**Link between a robot's crank and its upper arm**

- Two parallel pins, 890 mm apart, each in a sealed spherical roller bearing of 30 × 62 × 25 mm, centred on the rod's mid-plane.
- Lower end: swings in a fork with a 40 mm gap, whose floor is 47.5 mm from the pin's axis.
- Upper end: runs beside a flat face, 19 mm from the mid-plane. On that side a 52 mm collar round the pin reaches into the eye, to 14.5 mm from the mid-plane.
- The crank is 300 mm long and takes up to 5,180 N m. It stands as much as 65° from square to the rod, so the force reaches 5,180 / (0.3 × cos 65°) = 41 kN, pushing or pulling, with shocks.
- Workshop air; visible.
- 25 a year.

The rod pushes as hard as it pulls, so buckling counts as well as strength. A solid bar of 62 × 30 mm, pinned at both ends, buckles at π² × 170,000 × 136,000 / 890² ≈ 290 kN, seven times the load. A hollow section would save mass but need a core.

Ductile iron stands the shocks better than grey iron. Sand casting gives the bar and its thicker eyes in one piece, with only the eyes to machine. The shape is symmetrical about its mid-plane, where the mould parts, with 1° of draft on the bar.

The eyes are 90 mm across and faced to 32 mm. That leaves 4 mm on each side in the fork and 2.5 mm at its floor. Their walls, some 13 mm thick, see about 50 MPa on average.

Each bearing enters from one side against a 3.5 mm lip, whose 54 mm opening clears the upper pin's collar by 1 mm all round. The bore is slightly tight, so the ring cannot creep. Two 6.6 mm holes in the bar hold the casting on the machine table.

The model, in CadQuery:

```python
"""Tie rod."""

import cadquery as cq

CLEARANCE = {6: 6.6}
DRAFT = 1
LEAD_IN = 0.5
HARD_PRESS = 0.05

LOWER_ARM = 890
BEARINGS = {
    "22206": ("sealed spherical roller bearing, wide series WS, C3,", 30, 62, 25),
}
ROD_HALF = 16
ROD_BEARING_HALF = BEARINGS["22206"][3] / 2
ROD_FIXTURE = [(x, 0) for x in (110, LOWER_ARM - 110)]
ROD_ENDS = [(x, 0) for x in (0, LOWER_ARM)]

half = (
    cq.Workplane("XY")
    .moveTo(LOWER_ARM / 2, 0)
    .rect(LOWER_ARM, 62)
    .extrude(ROD_HALF - 1, taper=DRAFT)
    .faces(">Z")
    .edges()
    .fillet(4)
)
for x, y in ROD_ENDS:
    half = half.union(cq.Workplane("XY").moveTo(x, y).circle(45).extrude(ROD_HALF, taper=3))

part = half.mirror("XY", union=True)

# a stepped bore in each end, its bearing seat with a lead-in
part = (
    part.faces(">Z")
    .workplane(origin=(0, 0, ROD_HALF))
    .pushPoints(ROD_ENDS)
    .cboreHole(54, 62 - HARD_PRESS, ROD_HALF + ROD_BEARING_HALF)
)
part = part.faces(">Z").edges(cq.selectors.RadiusNthSelector(0)).chamfer(LEAD_IN)

# By these a casting is screwed to the machine's table
part = (
    part.faces(">Z")
    .workplane(origin=(0, 0, ROD_HALF))
    .pushPoints(ROD_FIXTURE)
    .hole(CLEARANCE[6])
)

result = part
```
